Where the hoist chain takes hold of the lifting link, a rod end swings on a pin between two lugs. It must stay in the middle, or the chain runs askew. We want one loose piece for each side of it.

From the middle of the joint: the lugs' inner faces are 22 mm out. The rod end's ball is 25 mm wide, with end faces 24.5 mm across, and the housing round it is 18 mm wide. The pin is 19.96 mm in diameter and is pushed in from the side, through lug, piece, ball, piece and lug.

The ball has to stay free to settle on the pin, with up to 0.5 mm of play on each side. Side force is slight and movement slow. The joint is indoors and open to the air. Quantity: 120 a year.

The gap on each side is 22 − 12.5 = 9.5 mm. A plain ring 9 mm long fills it and leaves the 0.5 mm of play that was asked for.

The outside is 25 mm, which matches the ball's 24.5 mm end face. The housing stands 3.5 mm back from that face, so a ring of this size leaves it free to tilt. The 20.5 mm bore lets the pin through even when the ring sits a little low during assembly, and a 0.3 mm chamfer on the edges helps it in.

With so little force, the steel is chosen for cutting: free-cutting bar, turned, bored and parted off in one chucking. Zinc plating keeps off rust, since the ring gets no paint.

The model, in FreeCAD:

```python
"""Eye spacer."""

import FreeCAD as App
import Part
from FreeCAD import Vector

END_PLAY = 0.5
Y_LUG = 22
BALL_WIDTH = 25


def turned(*profile):
    """Half a turned section, as (diameter, z), revolved about z."""
    points = [Vector(diameter / 2, 0, z) for diameter, z in profile]
    face = Part.Face(Part.makePolygon(points + points[:1]))
    return face.revolve(Vector(0, 0, 0), Vector(0, 0, 1), 360)


def ring_profile(outside, bore, length, edge=0.5):
    """A sleeve from z = 0 with its edges broken, as (diameter, z)."""
    inside = [(bore + 2 * edge, length), (bore, length - edge), (bore, edge), (bore + 2 * edge, 0)]
    return [(outside - 2 * edge, 0), (outside, edge), (outside, length - edge), (outside - 2 * edge, length), *inside]


def plain_ring(outside, bore, length, edge=0.5):
    return turned(*ring_profile(outside, bore, length, edge))


EYE_SPACER = (25, 20.5, Y_LUG - BALL_WIDTH / 2 - END_PLAY, 0.3)

result = plain_ring(*EYE_SPACER)
Part.show(result)
```
